Inside a robot's wrist, a hollow drive tube must turn a cross shaft at 90° and equal speed, up to 4,000 rpm and 4 N m. The gear on the cross shaft has 26 teeth of module 2. Counted from the point where the axes cross, the tube ends at 19.5 mm; its seat is 25.012 across with a 3 mm key that stands 1.5 mm out of it. At 38 mm a bearing's inner ring, 25 × 28.8, stops the gear, and a fixed plate with a 34 mm hole surrounds the last 2.5 mm before it. Two small bearings sit inside the tube under the gear, and their fit mustn't be squeezed away. The gear runs in grease. The shop has only milling machines for teeth, and makes 600 a year.

The ratio and the mating gear call for a mitre gear of 26 teeth, module 2. I make the teeth straight, since a mill can cut them, and accept more noise than spiral ones would give.

They are 11.5 wide, about a third of the cone's length. At their mean radius of 22 mm, 4 N m is 182 N, or roughly 30 N/mm² at the root. Wear decides, not strength, so the gear is 16MnCr5, case-hardened.

The bore is ground to 25.00. That is only 0.012 tight on the tube, which spares the bearings inside it; the key carries the torque.

The hub is 32 across and passes the plate's hole with 1 mm all round. Its last millimetre is 29 across, so that it touches only the bearing's inner ring. A plain keyway would leave at most 0.2 mm of metal there, 0.12 at its corners, and break through the end's chamfer. Hardened, this sliver would be brittle right through and could break off into the gears and the bearing. So the keyway is open outward, 3 mm wide, through the whole last millimetre, and is opened before the gear is hardened.

The blank is turned, toothed on the mill, broached, filed open at the keyway's end, hardened and ground.

CAD program (CadQuery, mm):

```python
"""Bevel tube gear."""

import math
import cadquery as cq

MODULE = 2
BIG_TEETH = 26
BACKLASH = 0.12
BIG_HUB = (19.5, 38)
KEY_W = 3
RETAINER_BORE = 34
LEAD = 0.3


def hub_key_top(bore):
    return bore / 2 + 1.8


def on_cone(teeth, height, share=1.0):
    """Radius and station of a point that lies so high above a mitre gear's pitch cone, at that share of the cone's length."""
    r = MODULE * teeth / 2
    return share * (r + height / math.sqrt(2)), share * (r - height / math.sqrt(2))


def gap_flank(teeth):
    """Half width and height of a tooth gap on the back cone: the 20 degree involute of the equivalent spur gear."""
    pitch, angle = MODULE * teeth / math.sqrt(2), math.radians(20)
    flank = []
    for height in (-1.2, -0.65, -0.3, 0.1, 0.55, 1.1):
        r = pitch + height * MODULE
        roll = math.acos(min(pitch * math.cos(angle) / r, 1))
        half = (math.pi * MODULE / 2 + BACKLASH) / (2 * pitch) - math.tan(angle) + angle + math.tan(roll) - roll
        flank.append((r * math.sin(half), r * math.cos(half) - pitch))
    return flank


def toe_share(teeth, front):
    """Where the teeth begin, as a share of the cone's length; front is the station of the dished face."""
    return front / on_cone(teeth, -1.7 * MODULE)[1]


def bevel_blank(teeth, front, end, bore):
    """The teeth take about a third of the cone's length, here 11.5."""
    share = toe_share(teeth, front)
    toe, heel = on_cone(teeth, MODULE, share), on_cone(teeth, MODULE)
    back, dish = on_cone(teeth, -1.7 * MODULE), on_cone(teeth, -1.7 * MODULE, share)
    hub_r, collar_r, bore_r = (RETAINER_BORE - 2) / 2, (bore + 4) / 2, bore / 2
    profile = [
        toe,
        heel,
        back,
        (hub_r, back[1]),
        (hub_r, end - 1 - LEAD),
        (hub_r - LEAD, end - 1),
        (collar_r, end - 1),
        (collar_r, end - LEAD),
        (collar_r - LEAD, end),
        (bore_r + LEAD, end),
        (bore_r, end - LEAD),
        (bore_r, front + LEAD),
        (bore_r + LEAD, front),
        (dish[0] - 0.3, front),
        (toe[0] - 0.3, toe[1]),
    ]
    return cq.Workplane("XZ").polyline(profile).close().revolve(360, (0, 0, 0), (0, 1, 0))


def toothed(blank, teeth):
    flank = gap_flank(teeth)
    section = [(-w, h) for w, h in reversed(flank)] + flank
    wires = []
    for s in (0.55, 1.05):
        points = [(on_cone(teeth, h, s)[0], w * s, on_cone(teeth, h, s)[1]) for w, h in section]
        wires.append(cq.Wire.makePolygon([cq.Vector(*p) for p in points], close=True))
    gap = cq.Solid.makeLoft(wires, True)
    gaps = cq.Workplane("XY").polarArray(0, 0, 360, teeth).eachpoint(lambda loc: gap.moved(loc))
    return blank.cut(gaps)


bore = 25
w = KEY_W
body = toothed(bevel_blank(BIG_TEETH, *BIG_HUB, bore), BIG_TEETH)

keyway = cq.Workplane("XY").box(hub_key_top(bore), w, 200, centered=(False, True, True))
# the keyway is open outward through the last millimetre, where it would leave a brittle sliver
opening = cq.Workplane("XY", origin=(0, 0, BIG_HUB[1] - 1)).box(RETAINER_BORE / 2, w, 2, centered=(False, True, False))

result = body.cut(keyway).cut(opening)
```
